- Holds three planetary gearboxes, with their motors, at the front of a painting robot's elbow, so that all three go in as one unit.
- It is clamped between the elbow housing and the forearm's flange; both faces are flat.
- Datum: the first wrist axis (J4), which runs along the forearm; x sideways, away from the lower arm, y up.
- Gearboxes at (60.2, −66.9), (44.5, 65.9) and (66, 0): 60 mm square, 40 mm pilot 3 mm high, four M5 threads on a 52 mm circle, peak 24 N m each. They stand behind the plate; their shafts point forward.
- The elbow's window spans x 8 to 108 and y ±102.
- Ten M8 bolts pass through from forearm to elbow: x −14 and 117, y 0, ±60 and ±118. Two 8 mm dowels at (−14, 90) and (117, −90).
- Its rim is exposed to the booth. 100 a year.

The three pilot bores must match the shafts in the forearm, so they are milled in one set-up with the dowel holes. Aluminium 6061 plate needs no tooling, and 24 N m a gearbox is a small load for it.

The plate is 150 × 264 mm, enough to surround the bolts and cover the window. It is 12 mm thick: 6 mm lies under each gearbox screw and 6 mm sinks its head, so the forearm's flange seats flat on top.

The pilot bores are 40.08 mm and go right through, which also lets the shafts out. All three gearboxes fit within the window, so they can be mounted on the bench and pushed in from the front. The M8 holes are 9 mm, and the two dowels set the position. Paint protects the rim.

The model, in CadQuery:

```python
"""Motor plate."""

import math
import cadquery as cq

MOTOR_PLAY = 0.08
CLEARANCE = {5: 5.5, 8: 9}
COUNTERBORE = {5: 9.5}


def polar(r, angle):
    return r * math.cos(math.radians(angle)), r * math.sin(math.radians(angle))


def circle_of(count, d, start=0):
    return [polar(d / 2, start + 360 * k / count) for k in range(count)]


def grid(xs, ys):
    return [(x, y) for x in xs for y in ys]


ELBOW_FRONT = 278
ROOT_Z, ROOT_X, ROOT_HALF = 290, (-24, 126), 132
FOREARM_BOLTS = grid((-14, 117), (-118, -60, 0, 60, 118))
ROOT_DOWELS = [(-14, 90), (117, -90)]
GEAR_MODULE = 1.5
RING_TEETH = {"J4": 100, "J5": 86, "J6": 68}
PINION_TEETH = 20
SHAFT_ANGLES = {"J4": -48, "J5": 56, "J6": 0}
SHAFT_AT = {axis: polar(GEAR_MODULE * (teeth + PINION_TEETH) / 2, SHAFT_ANGLES[axis]) for axis, teeth in RING_TEETH.items()}
GEARBOX_SCREWS = [(x + dx, y + dy) for x, y in SHAFT_AT.values() for dx, dy in circle_of(4, 52, 45)]
MOTOR_PLATE_THICK = ROOT_Z - ELBOW_FRONT

plate = (
    cq.Workplane("XY")
    .center(sum(ROOT_X) / 2, 0)
    .rect(ROOT_X[1] - ROOT_X[0], 2 * ROOT_HALF)
    .extrude(MOTOR_PLATE_THICK)
    .edges("|Z")
    .fillet(3)
)

# gearbox pilots
plate = (
    plate.faces(">Z").workplane(origin=(0, 0, 0))
    .pushPoints(list(SHAFT_AT.values()))
    .hole(40 + MOTOR_PLAY)
)

# gearbox screws, heads sunk in the plate
plate = (
    plate.faces(">Z").workplane(origin=(0, 0, 0))
    .pushPoints(GEARBOX_SCREWS)
    .cboreHole(CLEARANCE[5], COUNTERBORE[5], 6)
)

# forearm bolts
plate = (
    plate.faces(">Z").workplane(origin=(0, 0, 0))
    .pushPoints(FOREARM_BOLTS)
    .hole(CLEARANCE[8])
)

# reamed dowel holes
plate = (
    plate.faces(">Z").workplane(origin=(0, 0, 0))
    .pushPoints(ROOT_DOWELS)
    .hole(8)
)

result = plate
```
